Design the piece that closes an ejector bore, holds the ejector cartridge in place and pulls it out for cleaning. It also has to let the exhaust air through.

Depths are from the housing's outer face. The bore has M22 x 1 thread to 6.7 mm, then 21 mm diameter to 47.5 mm. A G1/2 exhaust port comes in from above, centred at 16 mm; its thread cuts the bore's wall from 5.5 mm on. A silencer's stud may reach down to 6 mm above the bore's axis.

The cartridge ends at 44 mm. It has a 17.16 mm spigot 2.5 mm long, an M17 x 1 male thread reaching 8.5 mm toward you, and a 13 mm outlet. Supply pressure pushes it outward with about 80 N. Fitters have ordinary hexagon keys. Outside the face there is free room. Quantity: 1,000 a year.

Exhaust air must get from the middle of the cartridge to a port above the bore, past the piece that holds the cartridge. So the retainer is a cup on a thin stem.

The cup screws onto the cartridge with M17 x 1. A 9 mm cross hole opens it on both sides, which gives about 127 mm², close to the 133 mm² of the 13 mm outlet. The stem is 11 mm thick, so it stays 0.5 mm below the longest silencer stud and leaves a wide ring for the air.

The M22 x 1 thread ends at 5.2 mm, just before the exhaust port cuts into the wall. That is short, but ample for 80 N. Unscrewing it draws the cartridge outward, so nobody has to tug at its seals. Both threads are right-hand, so the cup must not come off the cartridge first: that joint gets medium thread locker and 5 N m, the M22 thread only 3 N m.

The 28 mm head stops on the housing's face and stands 6 mm out. It has a broached 10 mm hexagon socket, 5 mm deep.

The piece is turned from 6061-T6 bar, cross drilled and black anodised.

The part in FreeCAD (millimetres):

```python
"""Retainer. Closes an ejector bore and carries the cartridge in its cup, whose vents let the air up to the exhaust port."""

import math
import FreeCAD as App
import Part
from FreeCAD import Vector

M17_D, M17_DRILL = 17, 16
M22_D = 22
DRILL_POINT = 118
WIDTH = 222
CARTRIDGE_D = 19.5
STACK_END_Y = -67
EDGE = 0.3
PILOT_D = 17.2
PILOT_L = 3
JOINT_TAP = 10
RELIEF_W = 1.5
RELIEF_LESS = 1.4
SKIRT_D = M17_DRILL
SKIRT_STOCK = 0.5
RETAINER_D, RETAINER_H, RETAINER_EDGE = 28, 6, 1
RETAINER_L = WIDTH / 2 + STACK_END_Y
RETAINER_THREAD, STEM_D, STEM_END, CUP_DRILL, VENT_D, VENT_AT = 5.2, 11, 26.5, 11.5, 9, 29.5
KEY_AF, KEY_DEPTH, KEY_PILOT, KEY_PILOT_DEPTH = 10, 5, 10.1, 6


def point(d, angle=DRILL_POINT):
    """Height of the cone that a drill leaves."""
    return d / 2 / math.tan(math.radians(angle / 2))


def turned(outline):
    """A body of revolution about Z from (diameter, z) corners."""
    corners = [Vector(0, d / 2, z) for d, z in outline]
    side = Part.Face(Part.makePolygon(corners + corners[:1]))
    return side.revolve(Vector(0, 0, 0), Vector(0, 0, 1), 360)


def drilled(*steps):
    """The room of a stepped hole that goes down from z = 0; each step is (diameter, depth)."""
    outline, top = [(0, 0)], 0
    for d, depth in steps:
        outline += [(d, -top), (d, -depth)]
        top = depth
    return turned(outline + [(0, -top - point(steps[-1][0]))])


def key_socket(across_flats, top, depth):
    """The room of a hexagon socket."""
    radius = across_flats / 2 / math.cos(math.radians(30))
    corners = [Vector(radius * math.cos(math.radians(60 * i)), radius * math.sin(math.radians(60 * i)), top) for i in range(6)]
    return Part.Face(Part.makePolygon(corners + corners[:1])).extrude(Vector(0, 0, -depth))


def thread_outline(d, start, end):
    """A male thread from its relief at start to its bevelled end."""
    root, way = d - RELIEF_LESS, math.copysign(1, end - start)
    return [(root, start), (root, start + way * RELIEF_W), (d, start + way * RELIEF_W), (d, end - way * RELIEF_LESS / 2), (root, end)]


def socket_outline(depth):
    """The female half of a joint, from its floor out to its chamfered mouth."""
    return [(SKIRT_D - SKIRT_STOCK, depth), (SKIRT_D, depth), (SKIRT_D, JOINT_TAP), (M17_D, JOINT_TAP), (M17_D, PILOT_L), (PILOT_D, PILOT_L), (PILOT_D, EDGE), (PILOT_D + 2 * EDGE, 0)]


cup = [(d, z - RETAINER_L) for d, z in reversed(socket_outline(CUP_DRILL))]
body = turned([(0, RETAINER_H), (RETAINER_D - 2 * RETAINER_EDGE, RETAINER_H), (RETAINER_D, RETAINER_H - RETAINER_EDGE), (RETAINER_D, 0), *thread_outline(M22_D, 0, -RETAINER_THREAD),
               (STEM_D, -RETAINER_THREAD), (STEM_D, -STEM_END), (CARTRIDGE_D, JOINT_TAP - RETAINER_L), (CARTRIDGE_D, EDGE - RETAINER_L), (CARTRIDGE_D - 2 * EDGE, -RETAINER_L),
               *cup, (0, CUP_DRILL + point(SKIRT_D - SKIRT_STOCK) - RETAINER_L)])
pilot, key = drilled((KEY_PILOT, KEY_PILOT_DEPTH)), key_socket(KEY_AF, RETAINER_H, KEY_DEPTH)
pilot.translate(Vector(0, 0, RETAINER_H))
vent = Part.makeCylinder(VENT_D / 2, RETAINER_D)
vent.Placement = App.Placement(Vector(0, RETAINER_D / 2, -VENT_AT), App.Rotation(Vector(1, 0, 0), 90))
retainer = body.cut(pilot).cut(key).cut(vent)

result = retainer
Part.show(result)
```
